Please design the lever that presses a brake shoe on a drum when the driver lets go. One per machine, 30 a year.

From its pivot, a 13.94 mm pin with 13.2 mm of length for the lever:

- The drum, 100 mm in diameter, has its axis 27.5 mm forward and 79 mm down.
- A coil spring, 28 mm outside and 22.4 mm inside, pushes down with 209 N at 153 mm forward. Its lower end is 40 mm up when the brake is off.
- A cable on the spring's line pulls up to release the brake, and pays out 15 mm when the driver lets go.

The lever takes a friction lining 12 mm wide and 4 mm thick, good for 3 MPa. The lining may wear by 3 mm, and a slack cable must not hold it off the drum. Dust and splashes reach it.

Pin, drum, spring and cable act in one plane, so the lever is a laser-cut S235 plate. It is 12 mm thick, which matches the lining and leaves 1.2 mm of play on the pin. A laser can't cut the pivot hole truly enough for 0.06 mm of clearance, so it is cut at 13 mm, then drilled and reamed to 14 mm H7. Paint keeps the splashes off the steel, except in that hole, which is greased at assembly and at each service so that it can't rust onto the pin, and under the lining, which is bonded on.

The spring's 209 N at 153 mm presses the shoe 47 mm from the pivot, with about 680 N before friction. I give the shoe a 44° arc. The lining is then 38 mm long and sees 680 / (12 × 38) = 1.5 MPa, half its limit. The arc is cut for a lever lifted by 1.5°, which clears the drum by about 1.3 mm at the shoe's middle and 0.5 mm at its rear end.

With 3 mm of wear the tail sinks 3 × 153 / 47 = 10 mm further. The cable's pin therefore works in an upright slot with 12 mm of travel: it pulls on the top, and can't hold the shoe off. The tail sinks 4 mm to land a new lining and 4 + 10 = 14 mm to land a worn one, and the cable pays out 15 mm.

An 18 mm tongue centres the spring on a 32 mm seat. Just ahead of the shoe the lever is about 25 mm deep, and bending is only about 14 MPa.

The model, in FreeCAD:

```python
"""Brake lever, drawn with the brake off. Its pivot is the origin; X points backwards, Y up and Z across the machine."""

import math
import FreeCAD as App
import Part
from FreeCAD import Vector

HANDS = (1, -1)  # the shoe's front and rear ends
CARCASS = 16
TREAD = 16
SPROCKET_R = 96
AXLE_Y, AXLE_Z = 955, SPROCKET_R + CARCASS + TREAD  # the drive axle, from the machine's front and the ground; the gears up to the drum's shaft are placed from it
MODULE = 2
FINAL_MODULE = 2.5
FINAL_TEETH, CLUTCH_TEETH, CENTRE_TEETH, PINION_TEETH, WHEEL_TEETH, SMALL_TEETH, BIG_TEETH = 48, 17, 76, 17, 44, 19, 29
DRUM_D = 100
LINING_T = 4
LINING_ARC = 44
SHOE_WAY = 105
BRAKE_LIFT = 1.5


def polar(centre, r, degrees):
    return (centre[0] + r * math.cos(math.radians(degrees)), centre[1] + r * math.sin(math.radians(degrees)))


def bearing_to(a, b):
    return math.degrees(math.atan2(b[1] - a[1], b[0] - a[0]))


AXLE = (AXLE_Y, AXLE_Z)
STEER = polar(AXLE, FINAL_MODULE * (FINAL_TEETH + CLUTCH_TEETH) / 2, 110)
COUNTER = polar(STEER, MODULE * (CENTRE_TEETH + PINION_TEETH) / 2, 105)
INPUT = polar(COUNTER, MODULE * (WHEEL_TEETH + SMALL_TEETH) / 2, 90)
LAY = polar(COUNTER, math.dist(COUNTER, INPUT), 90 - 2 * math.degrees(math.asin((SMALL_TEETH + BIG_TEETH) / (WHEEL_TEETH + SMALL_TEETH) / 2)))
ARM_T = 12
PIVOT_D = 14
BRAKE_PIVOT = (975, 418)
BRAKE_TAIL = (822, 458)
SEAT_W, SEAT_H, TANG_W, TANG_H, EYE_D = 32, 22, 18, 12, 5
LOST_MOTION = 12


def less(a, b):
    return (a[0] - b[0], a[1] - b[1])


def point(p):
    return Vector(p[0], p[1], 0)


def plate(edges):
    return Part.Face(Part.Wire(edges)).extrude(Vector(0, 0, ARM_T))


def arc(centre, r, start, end):
    return Part.Arc(*[point(polar(centre, r, w)) for w in (start, (start + end) / 2, end)]).toShape()


def line(a, b):
    return Part.LineSegment(point(a), point(b)).toShape()


def inside_band(a, b):
    """Plate inside a band anticlockwise round two circles (x, y, r)."""
    way = bearing_to(a, b)
    out = math.degrees(math.acos((a[2] - b[2]) / math.dist(a[:2], b[:2])))
    return plate([
        line(polar(a, a[2], way - out), polar(b, b[2], way - out)),
        arc(b, b[2], way - out, way + out),
        line(polar(b, b[2], way + out), polar(a, a[2], way + out)),
        arc(a, a[2], way + out, way - out + 360),
    ])


def spring_seat(seat, depth):
    return Part.makeBox(SEAT_W, depth, ARM_T, Vector(seat[0] - SEAT_W / 2, seat[1] - depth, 0))


SHOE = polar((0, 0), math.dist(BRAKE_PIVOT, LAY), bearing_to(BRAKE_PIVOT, LAY) - BRAKE_LIFT)  # centre of the shoe's arc, lifted off the drum


def shoe_arc(inner, outer):
    start, end = SHOE_WAY - LINING_ARC / 2, SHOE_WAY + LINING_ARC / 2
    return plate([
        arc(SHOE, outer, start, end),
        line(polar(SHOE, outer, end), polar(SHOE, inner, end)),
        arc(SHOE, inner, end, start),
        line(polar(SHOE, inner, start), polar(SHOE, outer, start)),
    ])


tail = less(BRAKE_TAIL, BRAKE_PIVOT)

arm = inside_band((0, 0, 16), (tail[0] + 8, tail[1] - 20, 9))
corners = [polar(SHOE, DRUM_D / 2 + 15, SHOE_WAY + k * LINING_ARC / 2) for k in HANDS] + [(-20, 0), (-72, 8)]
web = Part.Face(Part.makePolygon([point(p) for p in corners + corners[:1]])).extrude(Vector(0, 0, ARM_T))
shoe = shoe_arc(DRUM_D / 2 + LINING_T, DRUM_D / 2 + 20)
seat = spring_seat(tail, SEAT_H + LOST_MOTION + 3)
tang = Part.makeBox(TANG_W, TANG_H, ARM_T, Vector(tail[0] - TANG_W / 2, tail[1], 0))  # centres the spring
lever = arm.multiFuse([web, shoe, seat, tang]).removeSplitter()

slot_y = tail[1] - (SEAT_H + LOST_MOTION) / 2
slot_r = (EYE_D + 4) / 2
slot = inside_band((tail[0], slot_y - LOST_MOTION / 2, slot_r), (tail[0], slot_y + LOST_MOTION / 2, slot_r))
lever = lever.cut(slot)  # the cable's pin pulls on its top, and sinks in it once the shoe has landed
lever = lever.cut(Part.makeCylinder(PIVOT_D / 2, ARM_T))

result = lever.removeSplitter()
Part.show(result)
```
